A ball-ended strut brings part of a worn frame's weight to a waist plate. This block holds the strut's lower eye off the plate.

Datum: the centre of the eye's ball.
- The plate is upright, 3 mm thick, and its near face is 16 mm away, measured square to it.
- The strut leans 17° from the plate, and the eye's bolt stands square to the strut.
- Eye: 20 mm across, 6.75 mm wide, its rims chamfered 0.6 mm. Ball: 9 mm wide, 6 mm bore, held by an M6 × 20 screw. The eye must tilt 11° each way without touching anything.
- Flush M3 × 10 screws may come through the plate from the wearer's side.
- Load: 250 N along the strut.
- Quantity: 40 a year.

The awkward point is the angle: the bolt must stand square to a strut that leans 17° from the plate. Bending the plate locally would need a tool, so the block has a base cut at 17° instead. It is machined from 20 mm round 6061.

Along the bolt it is 12.2 mm long. The M6 screw uses 9 mm in the ball and has 11 mm left for thread.

A tilted eye's rim swings to about 5.1 mm from the ball's centre, while the ball's face is at 4.5. A flat 20 mm top would touch it. The last 2.5 mm is therefore a 9 mm nose, and the shoulder lies at 7 mm.

Two M3 threads, 13 mm apart and square to the sloping base, leave 2 mm of metal to the M6 hole. They slant to the block's side, so the metal outside them thins from 2 mm at the base to 1.7 mm where the screws end, 7 mm deep, and to 0.8 mm at the shoulder's chamfered edge, which no screw reaches. The load's downward part, 239 N at 16 mm, tips the block with about 3.8 N m, at most 190 N on each screw if it prises about the rim.

The part in CadQuery (millimetres):

```python
"""Lumbar boss.

The origin is the middle of the nose's face, 4.5 mm from the ball's centre toward the plate.
z runs along the bolt, away from the plate, and y up the strut.
"""

import math
import cadquery as cq

ROD_LEAN = 17
BALL_W = 9
EYE_NOSE = 9
EYE_BEHIND = 16
LUMBAR_BOSS_D, LUMBAR_BOSS_PITCH, BOSS_NOSE_L = 20, 13, 2.5
SIDES = (1, -1)  # right, left


def cos(degrees):
    return math.cos(math.radians(degrees))


def both(points):
    """Each point and its mirror image across x = 0."""
    return [(s * x, y) for x, y in points for s in SIDES]


BOSS_L = EYE_BEHIND / cos(ROD_LEAN) - BALL_W / 2


def holes(points, d, depth, plane="XY"):
    """Plain holes along the plane's normal; threads are drawn at their major diameter."""
    return cq.Workplane(plane).pushPoints(points).circle(d / 2).extrude(depth)


BOSS_TURNING = [
    (0, -BOSS_L - 5),
    (LUMBAR_BOSS_D / 2, -BOSS_L - 5),
    (LUMBAR_BOSS_D / 2, -BOSS_NOSE_L - 0.5),
    (LUMBAR_BOSS_D / 2 - 0.5, -BOSS_NOSE_L),
    (EYE_NOSE / 2, -BOSS_NOSE_L),
    (EYE_NOSE / 2, 0),
    (0, 0),
]
BOSS_BASE = cq.Plane(
    origin=(0, 0, -BOSS_L),
    xDir=(1, 0, 0),
    normal=(0, math.sin(math.radians(ROD_LEAN)), cos(ROD_LEAN)),
)  # in the boss

below_base = cq.Workplane(BOSS_BASE).rect(3 * LUMBAR_BOSS_D, 3 * LUMBAR_BOSS_D).extrude(-LUMBAR_BOSS_D)

result = (
    cq.Workplane("XZ")
    .polyline(BOSS_TURNING)
    .close()
    .revolve(360, (0, 0), (0, 1))
    .cut(below_base)
    .cut(holes([(0, 0)], 6, -2 * BOSS_L))
    .cut(holes(both([(LUMBAR_BOSS_PITCH / 2, 0)]), 3, 2 * BOSS_L, BOSS_BASE))
)
```
